A robot's tail rides on a loose steel ball, which this part keeps in place. Datum: the deck's flat underside, on the ball's vertical axis; depths are downward.
- The ball is 10 mm across, with its centre at 7.3 mm depth. The floor is at 12.3 mm.
- A loose disc, 10 mm across and 2.3 mm thick, lies between deck and ball.
- Two M3 screws come down through the deck 13 mm ahead of the axis, 5 mm to either side. They end at 7.3 mm depth.
- Two screw heads, 5.5 mm across, sit 2.5 mm behind the axis and 12 mm to either side.
- The ball turns freely in any direction under up to 1.9 N, and stays in when the robot is lifted.
- The part must pass over floor joints 1 mm high.
- Quantity: 100 a year, for indoor use.

The ball has to stay in without a snap fit, because short PLA lips would crack when bent. So it drops in from the deck's side, followed by the disc, and the deck closes the socket. The mouth is 8.9 mm wide, too small for the 10 mm ball.

The bore is 10.6 mm, which gives 0.3 mm play all round. An outside diameter of 14 mm leaves walls of 1.7 mm and clears the screw heads beside it. The socket ends 2.1 mm above the floor, enough for a 1 mm joint. A slot 2.4 mm wide crosses the mouth.

A tongue 2.4 mm thick reaches forward to the two screws. With 4 mm locking nuts under it, the screws still show 0.9 mm of thread.

It is printed in PLA with the tongue on the bed and the mouth up. It is solid, with fine layers, as the lips are only 1.6 mm high.

CAD program (FreeCAD, mm):

```python
"""Caster socket. The face that lies on the deck is z = 0, and the socket rises from it."""

import math

import FreeCAD as App
import Part
from FreeCAD import Vector

M3_CLEAR = 3.4
LEAD_IN = 0.4
TYRE_BORE, TYRE_CORD = 48, 3  # as fitted: a 45 x 3 O-ring, stretched
AXLE_Z = TYRE_BORE / 2 + TYRE_CORD
DECK_T = 3
AXLE_OVER_DECK = 11.7
LOWER_TOP = AXLE_Z - AXLE_OVER_DECK
LOWER_Z = LOWER_TOP - DECK_T
BALL_D, CASTER_X = 10, 51
SOCKET_D, SOCKET_Z, SOCKET_CHAMFER, SOCKET_SLOT, SOCKET_SLOT_L = 14, 2.1, 1, 2.4, 6.6
BALL_PLAY, SOCKET_MOUTH, SOCKET_LIP = 0.3, 8.9, 1.6
TONGUE_T = 2.4
TONGUE_R = 4.5
TONGUE_REACH = 13
TONGUE_Y = 5
CASTER_SCREWS = [(CASTER_X - TONGUE_REACH, y) for y in (-TONGUE_Y, TONGUE_Y)]

height, room = LOWER_Z - SOCKET_Z, BALL_D / 2 + BALL_PLAY
screws = [(x - CASTER_X, y) for x, y in CASTER_SCREWS]

# the tongue
r = SOCKET_D / 2
end = -TONGUE_REACH - TONGUE_R
tip = TONGUE_Y + TONGUE_R
neck = -TONGUE_REACH + math.sqrt(TONGUE_R**2 - (r - TONGUE_Y) ** 2)  # where the sides meet the round ends
outline = Part.Wire([
    Part.Arc(Vector(0, -r, 0), Vector(r, 0, 0), Vector(0, r, 0)).toShape(),
    Part.LineSegment(Vector(0, r, 0), Vector(neck, r, 0)).toShape(),
    Part.Arc(Vector(neck, r, 0), Vector(-TONGUE_REACH, tip, 0), Vector(end, TONGUE_Y, 0)).toShape(),
    Part.LineSegment(Vector(end, TONGUE_Y, 0), Vector(end, -TONGUE_Y, 0)).toShape(),
    Part.Arc(Vector(end, -TONGUE_Y, 0), Vector(-TONGUE_REACH, -tip, 0), Vector(neck, -r, 0)).toShape(),
    Part.LineSegment(Vector(neck, -r, 0), Vector(0, -r, 0)).toShape(),
])
tongue = Part.Face(outline).extrude(Vector(0, 0, TONGUE_T))
for x, y in screws:
    tongue = tongue.cut(Part.makeCylinder(M3_CLEAR / 2, TONGUE_T + 2, Vector(x, y, -1)))

body = Part.makeCylinder(SOCKET_D / 2, height)
body = body.makeChamfer(SOCKET_CHAMFER, [e for e in body.Edges if e.CenterOfMass.z > height - 0.01])
socket = body.fuse(tongue).removeSplitter()

# the ball drops in from the deck's side, and the lips keep it there without bending
profile = Part.makePolygon([
    Vector(0, 0, 0),
    Vector(room + LEAD_IN, 0, 0),
    Vector(room, 0, LEAD_IN),
    Vector(room, 0, height - SOCKET_LIP),
    Vector(SOCKET_MOUTH / 2, 0, height),
    Vector(0, 0, height),
    Vector(0, 0, 0),
])
socket = socket.cut(Part.Face(profile).revolve(Vector(0, 0, 0), Vector(0, 0, 1), 360))
slot = Part.makeBox(2 * SOCKET_D, SOCKET_SLOT, SOCKET_SLOT_L,
                    Vector(-SOCKET_D, -SOCKET_SLOT / 2, height - SOCKET_SLOT_L))
socket = socket.cut(slot)

result = socket.removeSplitter()
Part.show(result)
```
